Under the foot of a swivelling bench vise, a hidden piece is drawn upward by two screws to lock the swivel by friction. It turns with the vise.

Heights from the bench, on the swivel axis:
- The fixed base has a lip with a 137 mm bore from height 18 to 27. Below it a cone at 30° to the axis opens to 147 mm at height 9.3, then runs straight down to the bench.
- The vise's pilot reaches down to height 23 and must never touch this piece.
- Two M10 screws come from above, 58 mm either side of the axis, ending at height 6.5. Each pulls 2.5 kN.
- A bolt head needs the middle 50 mm free.
- Eased, the piece must sink 0.75 mm without touching the bench.
- The lock must hold 70 N m; assume dry friction of 0.12.

Yearly need: 20,000.

Friction has to come from only 5 kN of pull, so the ring wedges instead of pressing flat. Its cone matches the base's 30° and doubles the normal force: 10 kN x 0.12 x 70.5 mm = 85 N m, above the 70 N m needed before the foot's own friction is counted.

It is a ductile iron sand casting, with spigot and cone turned. The spigot is 136.4 mm across, 0.3 mm clear of the lip all round, and the cone runs out to 145 mm. The top is at height 22, 1 mm below the pilot, so the screws pinch the lip and not the pilot. The underside is at height 5, which leaves room to sink.

The bore is 124 mm, with two 22 mm bosses growing inward for the M10 threads. Each screw engages 15.5 mm, about 1.5 diameters. The ring is painted, but the cone is left bare and dry.

CAD program (OpenSCAD, mm):

```openscad
// Clamp ring.

$fn = 180;

DRAFT = 1.5;
STOCK = 2.5;
BASE_H = 27;
COVE = 5;
LIP_R = 68.5;
LIP_Z = 18;
CONE = 30;
PILOT_H = 4;
SPIGOT_R = LIP_R - 0.3;
RING_R = 72.5;
RING_BORE_R = 62;
BOSS_R = 11;
RING_Z = 5;
RING_TOP = BASE_H - PILOT_H - 1;  // the gap under the pilot lets the locks pinch the lip
LOCK_Y = 58;
LOCK_M = 10;

// The height of the conical seat at a radius.
function cone_z(r) = LIP_Z - (r - LIP_R) / tan(CONE);

// Points along an arc, without its end point.
function arc(centre, r, from, to) =
    let (steps = ceil(abs(to - from) / 360 * $fn))
    [for (i = [0 : steps - 1])
        let (a = from + (to - from) * i / steps)
        centre + r * [cos(a), sin(a)]];

// The outline of the cast bore at a height above its narrow end.
function opening_outline(height) =
    let (
        grow = height * tan(DRAFT),
        bore_r = RING_BORE_R + grow,
        boss_r = BOSS_R - grow,
        cove_r = COVE + grow,

        // the coves keep their centres, tangent to both the bore and the boss
        to_axis = RING_BORE_R - COVE,
        to_boss = BOSS_R + COVE,
        cy = (pow(to_axis, 2) - pow(to_boss, 2) + pow(LOCK_Y, 2)) / (2 * LOCK_Y),
        cx = sqrt(pow(to_axis, 2) - pow(cy, 2)),
        u = atan2(cy, cx),
        v = atan2(LOCK_Y - cy, -cx),

        half = concat(
            arc([0, 0], bore_r, -u, u),
            arc([cx, cy], cove_r, u, v),  // bore to cove
            arc([0, LOCK_Y], boss_r, 180 + v, 360 - v),  // cove to boss
            arc([-cx, cy], cove_r, 180 - v, 180 - u)
        )
    )
    concat(half, [for (p = half) -p]);

// The clamp ring's cast bore between its two bosses, widening upward.
module ring_opening() {
    bottom = opening_outline(0);
    top = opening_outline(BASE_H);
    n = len(bottom);

    translate([0, 0, RING_Z - STOCK])
        polyhedron(
            points = concat(
                [for (p = bottom) [p.x, p.y, 0]],
                [for (p = top) [p.x, p.y, BASE_H]]
            ),
            faces = concat(
                [[for (i = [0 : n - 1]) i]],
                [[for (i = [n - 1 : -1 : 0]) n + i]],
                [for (i = [0 : n - 1])
                    let (j = (i + 1) % n)
                    [i, n + i, n + j, j]]
            ),
            convexity = 6
        );
}

module locks() {
    for (y = [-LOCK_Y, LOCK_Y])
        translate([0, y, 0])
            cylinder(h = BASE_H, d = LOCK_M);
}

module ring() {
    difference() {
        rotate_extrude()
            polygon([
                [0, RING_Z],
                [RING_R, RING_Z],
                [RING_R, cone_z(RING_R)],
                [SPIGOT_R, cone_z(SPIGOT_R)],
                [SPIGOT_R, RING_TOP],
                [0, RING_TOP],
            ]);
        ring_opening();
        locks();
    }
}

ring();
```
